- Carries a driverless truck's electrics, takes heat from the drives' backs and closes a wall window (x -280 to 185, z 400 to 930).
- Datum: truck's centreline, floor; mm.
- Wall threads: M6 at x -365, 210; z 390, 575, 945.
- Room: x -396 to 238, z 347 to 975.
- Four M4 screws each, centre and pitches: traction drive (-82,470) 214x126; steering drive (-289,470) 164x76; pump drive (122,470) 154x126; computer (-245,850) 214x106.
- Two M4 screws each, horizontal pitch: contactors (165,660) 70, (80,660) 70; precharge (-95,760) 64; converter (-50,660) 124; fuses (160,780) 104, (160,736) 84, (160,826) 64, (160,600) 64; busbar (20,770) 134; safety controller (-40,870) 166; radio (120,885) 124.
- Circuit board (-250,660): M3 standoffs at ±75,±45 and ±40.5,±22.
- Wired on the bench; 200 yearly.

The drives need a heat path and every unit needs threads, so the plate is 6 mm aluminium, 5052-H32, left bare. Paint under a drive would hinder the heat. Steel of the same size would weigh about 17 kg instead of 5.7, which matters when a fitter lifts the wired plate into the truck.

Six millimetres makes an M4 thread one and a half diameters deep, so no nuts are needed behind, where they would be out of reach from the front once the plate is in. The six 6.6 mm holes are cut by laser together with the outline. The laser only marks the holes for the units and the board, since 2.5 mm is too small to cut cleanly in 6 mm aluminium; they are drilled 3.3 and 2.5 mm and tapped M4 and M3. The program draws them at the thread's full 4 and 3 mm, so they must not be cut from its outline.

The outline is 605 x 588 mm with 8 mm corners. It overlaps the window by at least 28 mm on every side, which closes it and leaves room for the six M6 screws in 6.6 mm holes. It reaches further on the left, where the steering drive and the computer extend past the window. On the right it stops at x = 225, 13 mm inside the limit.

CAD program (CadQuery, mm):

```python
"""Electrical plate."""

import cadquery as cq

CLEAR = {3: 3.4, 4: 4.5, 5: 5.5, 6: 6.6, 8: 9, 10: 11, 12: 13.5, 16: 17.5, 20: 21}  # clearance holes for metric screws, by thread size


def grid(xs, ys):
    return [(x, y) for x in xs for y in ys]


RACK, RACK_T, RACK_SCREWS = (-380, 225, 372, 960), 6, grid((-365, 210), (390, 575, 945))
UNITS = {  # x and z on the electrical plate; width, height, depth; studs, plugs, cooling grooves
    "Traction drive": (-82, 470, 200, 150, 62, 5, 4, 11),
    "Steering drive": (-289, 470, 150, 100, 45, 5, 5, 8),
    "Pump drive": (122, 470, 140, 150, 62, 4, 3, 7),
    "Main contactor": (165, 660, 56, 70, 70, 2, 1, 0),
    "Charge contactor": (80, 660, 56, 70, 70, 2, 1, 0),
    "Precharge": (-95, 760, 50, 40, 30, 2, 1, 0),
    "Converter": (-50, 660, 110, 70, 40, 0, 3, 7),
    "Main fuse": (160, 780, 90, 36, 32, 2, 0, 0),
    "Charge fuse": (160, 736, 70, 28, 28, 2, 0, 0),
    "Control fuse": (160, 826, 50, 24, 24, 2, 0, 0),
    "Steering fuse": (160, 600, 50, 24, 24, 2, 0, 0),
    "Minus bar": (20, 770, 120, 24, 22, 6, 0, 0),
    "Computer": (-245, 850, 200, 130, 60, 0, 6, 13),
    "Safety controller": (-40, 870, 152, 96, 70, 0, 8, 0),
    "Radio switch": (120, 885, 110, 66, 34, 0, 5, 0),
}
BOARD_AT = (-250, 660)
BOARD_HOLES = grid((-75, 75), (-45, 45)) + grid((-40.5, 40.5), (-22, 22))


def rect(x0, x1, y0, y1):
    return cq.Workplane("XZ").center((x0 + x1) / 2, (y0 + y1) / 2).rect(x1 - x0, y1 - y0)


def holes(points, d, about=(0, 0)):
    return (
        cq.Workplane("XZ")
        .pushPoints([(about[0] + x, about[1] + y) for x, y in points])
        .circle(d / 2)
        .extrude(RACK_T)
    )


def unit_holes(name):
    """A unit's screw holes, in its two ears."""
    width, height = UNITS[name][2:4]
    return grid((-width / 2 - 7, width / 2 + 7), (12 - height / 2, height / 2 - 12) if height > 98 else (0,))


plate = (
    rect(*RACK)
    .extrude(RACK_T)
    .edges("|Y")
    .fillet(8)
    .cut(holes(RACK_SCREWS, CLEAR[6]))
    .cut(holes(BOARD_HOLES, 3, BOARD_AT))
)
for name, (x, z, *_) in UNITS.items():
    plate = plate.cut(holes(unit_holes(name), 4, (x, z)))

result = plate
```
